- Drives the input of a hollow reducer at a robot's elbow joint from a toothed belt.
- Datum: the end face of the reducer's input shaft, outward positive.
- Input shaft: 42 mm across, bore 29, six M3 threads 5.5 deep on a 35.5 mm circle. The reducer's fixed housing begins at -6.
- Belt: HTD 5M, 15 mm wide, middle at +4.5. The motor's pulley has 30 teeth, flanges, and 17 mm between them; the joint needs a step of 1.2 to 1 here.
- A slow-turning cable sleeve, 27 mm across, passes through the middle and ends at +15.5. Wires leave its mouth, so nothing that spins may reach it.
- Peak torque 1.6 N m at up to 2,770 rpm.
- Dry, under a cover. 300 are needed each year.

A step of 1.2 from 30 teeth gives 36 teeth, an outside diameter of 56.2 mm. The flanged motor pulley guides the belt, so this one has no flanges and its teeth can be cut straight through. Its 17 mm matches the room that the belt has to wander in.

Centred on the belt, the rim runs from -4 to +13. That clears the housing by 2 mm and ends 2.5 mm short of the sleeve's mouth. The inner side is bored 42 mm and 4 deep, and centres on the shaft. A web 6.5 mm thick takes the six M3 x 10 screws, with 3.5 mm of thread in the shaft. Their heads lie inside a 43 mm recess. The bore of 29 leaves 1 mm round the sleeve.

At peak the belt pulls only 1.6 / 0.0286 = 56 N, so 6061 is strong enough, and anodising hardens the teeth against wear. The 42 mm bore and the teeth are cut in one clamping, so that they run true to each other. The recess opens on the other face and is turned in a second.

The part in build123d (millimetres):

```python
"""Pulley 36. z = 0 is the face on which the reducer's flange seats; the brief's datum, the end of the input shaft, lies at z = -33.5, and outward is -z."""

from collections import namedtuple
from math import acos, copysign, cos, degrees, pi, radians, sin
from build123d import *

LEAD_IN = 0.5
CLEARANCE = {3: 3.4, 4: 4.5, 5: 5.5, 6: 6.6, 8: 9, 10: 11}
Hollow = namedtuple("Hollow", "od flange pcd hole body depth out end bore shaft out_d out_pcd screw in_d in_pcd in_screw pin out_pin")
SIZE_25 = Hollow(115, 9, 102, 4.5, 90, 27.5, 21, 33.5, 29, 35, 76, 57, 4, 42, 35.5, 3, 5, 5)
INPUT_SCREWS = 6
Belt = namedtuple("Belt", "pitch width back land groove groove_r tip_r tooth tooth_r root_r rim hub_l set_screw")  # the pulley's groove, then the belt's tooth: depth and both radii
HTD_5M = Belt(5, 15, 1.17, 0.57, 2.16, 1.6, 0.48, 2.06, 1.49, 0.43, 1.5, 7, 5)
TOOTH_STOCK = 1.5  # on a pulley's turned blank, so that the grooves' bottoms are drilled in full metal
Stage = namedtuple("Stage", "belt wheel pinion teeth width middle")  # width and middle of the reducer's pulley, from its seat
J3_STAGE = Stage(HTD_5M, 36, 30, 100, 17, -38)


def polar(r, angle, centre=(0, 0)):
    return centre[0] + r * cos(radians(angle)), centre[1] + r * sin(radians(angle))


def circle_of(pcd, count, start=0, centre=(0, 0)):
    return [polar(pcd / 2, start + 360 * k / count, centre) for k in range(count)]


FACING = {"X": ((0, 1, 0), (1, 2)), "Y": ((1, 0, 0), (0, 2)), "Z": ((1, 0, 0), (0, 1))}


def on(way, level, spots=((0, 0),)):
    """Places on the face that looks along way ("+Z"); a spot has the two other coordinates in their order."""
    axis, (across, others) = "XYZ".index(way[1]), FACING[way[1]]
    places = []
    for spot in spots:
        origin, normal = [level] * 3, [0, 0, 0]
        origin[others[0]], origin[others[1]] = spot
        normal[axis] = int(way[0] + "1")
        places.append(Location(Plane(origin, across, normal)))
    return places


def turned(profile):
    """A body of revolution about Z from its corners (r, z)."""
    with BuildPart() as part:
        with BuildSketch(Plane.XZ):
            with BuildLine():
                Polyline(*profile, close=True)
            make_face()
        revolve(axis=Axis.Z)
    return part.part


def eased(profile, size=LEAD_IN):
    """The profile, listed counterclockwise, with a chamfer on each outside corner."""
    corners = []
    for a, b, c in zip(profile[-1:] + profile, profile, profile[1:] + profile[:1]):
        come, go = Vector(*b) - Vector(*a), Vector(*c) - Vector(*b)
        if b[0] and come.normalized().cross(go.normalized()).Z > 0.9:
            corners += [(p.X, p.Y) for p in (Vector(*b) - come.normalized() * size, Vector(*b) + go.normalized() * size)]
        else:
            corners.append(b)
    return corners


def sink(places, profile):
    with Locations(*places):
        add(turned(profile), mode=Mode.SUBTRACT)


def drilled(places, d, depth):
    """Holes through a wall of that depth."""
    sink(places, [(0, 0), (d / 2, 0), (d / 2, -depth), (0, -depth)])


def tip_radius(belt, teeth):
    return teeth * belt.pitch / (2 * pi) - belt.land


def arch(centre, r, start, end, toward):
    """The arc of that circle from start to end whose middle lies on the side toward."""
    across = (end - start).cross(Vector(0, 0, 1)).normalized()
    return Edge.make_three_point_arc(start, centre + across * copysign(r, across.dot(toward)), end)


def land_angle(belt, teeth):
    """From a groove's middle to where its tip radius runs into the outside diameter."""
    tip = tip_radius(belt, teeth)
    bottom, corner = tip - belt.groove + belt.groove_r, tip - belt.tip_r
    return degrees(acos((bottom**2 + corner**2 - (belt.groove_r + belt.tip_r) ** 2) / (2 * bottom * corner)))


def toothed(belt, teeth):
    """A pulley's HTD outline, the first groove on X: each round bottom runs through two tip radii into the outside diameter."""
    tip, angle = tip_radius(belt, teeth), land_angle(belt, teeth)
    bottom, corner, apart = Vector(tip - belt.groove + belt.groove_r), tip - belt.tip_r, belt.groove_r + belt.tip_r
    corners, lands = ([Vector(polar(r, side * angle)) for side in (-1, 1)] for r in (corner, tip))
    flanks = [bottom + (centre - bottom) * (belt.groove_r / apart) for centre in corners]
    edges = [arch(corners[0], belt.tip_r, lands[0], flanks[0], bottom), arch(bottom, belt.groove_r, *flanks, -bottom), arch(corners[1], belt.tip_r, flanks[1], lands[1], bottom),
             arch(Vector(), tip, lands[1], Vector(polar(tip, 360 / teeth - angle)), bottom)]
    return Sketch([Face(Wire([edge.rotate(Axis.Z, 360 * k / teeth) for k in range(teeth) for edge in edges]))])


def grooved(places, belt, teeth, depth):
    """Cuts a pulley's teeth from a blank that is larger than their tips."""
    for place in places:
        prism(disc(2 * (tip_radius(belt, teeth) + 2 * TOOTH_STOCK)) - toothed(belt, teeth), -depth, 0, Mode.SUBTRACT, Plane(place))


def disc(d, *spots):
    with BuildSketch() as sketch:
        with Locations(*spots or [(0, 0)]):
            Circle(d / 2)
    return sketch.sketch


def prism(outline, z0, z1, mode=Mode.ADD, at=Plane.XY):
    extrude(at.offset(z0) * outline, z1 - z0, dir=at.z_dir, mode=mode)


Wheel = namedtuple("Wheel", "stage pilot end bore screws m grip recess")  # end: of the input shaft; grip: of the screws
WHEEL_25 = Wheel(J3_STAGE, SIZE_25.in_d, SIZE_25.end, SIZE_25.bore, circle_of(SIZE_25.in_pcd, INPUT_SCREWS), 3, 6.5, 43)


def wheel_profile(wheel):
    """The turned blank."""
    belt, teeth, width, middle = wheel.stage.belt, wheel.stage.wheel, wheel.stage.width, wheel.stage.middle
    tip, low, high, web = round(tip_radius(belt, teeth) + TOOTH_STOCK, 1), middle - width / 2, middle + width / 2, -wheel.end - wheel.grip
    back = [(wheel.bore / 2, web), (wheel.recess / 2, web), (wheel.recess / 2, low)] if wheel.recess else [(wheel.bore / 2, low)]
    return eased(back + [(tip, low), (tip, high), (wheel.pilot / 2 + 0.01, high), (wheel.pilot / 2 + 0.01, -wheel.end), (wheel.bore / 2, -wheel.end)], 0.3)


wheel = WHEEL_25

stage = wheel.stage
with BuildPart() as part:
    add(turned(wheel_profile(wheel)))
    grooved(on("+Z", stage.middle + stage.width / 2), stage.belt, stage.wheel, stage.width)
    drilled(on("-Z", -wheel.end - wheel.grip, wheel.screws), CLEARANCE[wheel.m], wheel.grip)

result = part.part
```
